We need the threaded piece that holds a guide rail down on an aluminium beam. It lies in the beam's slot, under the rail.

Measure from the beam's end and its outer face:
- The rail has eighteen M6 screws at 60 mm pitch, the first 20 mm from the end of the 1,060 mm beam. Their tips reach 13 mm below the face.
- The slot's mouth is 10.2 mm wide, and its lips end 6 mm down. Behind them it is 20.2 mm wide. From 10 mm down, both sides slope in at 45° to the floor at 14 mm.
- End plates close both ends of the slot later.

A guide block can pull the rail off its seat with 9.5 kN, shared by the two nearest screws. Dry halls. 300 a year.

Eighteen threads on one fixed pitch suit a single strip: it slides in once, and every thread is then under its hole. I take bright flat bar in C45, 15 × 6 mm, sawn to 1,050 mm, drilled and tapped in a jig and zinc-plated. Only the ends and holes are cut.

The 6 mm thickness gives one diameter of thread. It puts the underside 12 mm down, where the sloping slot is still 16.2 mm wide, so a 15 mm bar has 0.6 mm each side. That width covers each lip by 2.4 mm. The strip ends 5 mm short of each beam end, clear of the end plates.

A screw's share of the pull, 4.75 kN, shears the thread at about 50 MPa. The screws' preload is higher and decides the strip's bending across the slot mouth; that needs a trial.

The model, in build123d:

```python
"""Nut strip. x = 0 is the beam's end; z = 0 is the strip's face under the slot's lips, 6 mm below the beam's outer face."""

from build123d import *

def grid(xs, ys):
    return [(x, y) for x in xs for y in ys]


STROKE = 700
CARRIAGE_L = 320
BUFFER_L = 20
BEAM_L = STROKE + CARRIAGE_L + 2 * BUFFER_L
RAIL_PITCH = 60
RAIL_END = 20
RAIL_HOLES = list(range(RAIL_END, BEAM_L, RAIL_PITCH))
STRIP_L, STRIP_W, STRIP_T = BEAM_L - 10, 15, 6

with BuildPart() as strip:
    with Locations((BEAM_L / 2, 0, -STRIP_T / 2)):
        Box(STRIP_L, STRIP_W, STRIP_T)
    with Locations(grid(RAIL_HOLES, [0])):
        Hole(3)

result = strip.part
```
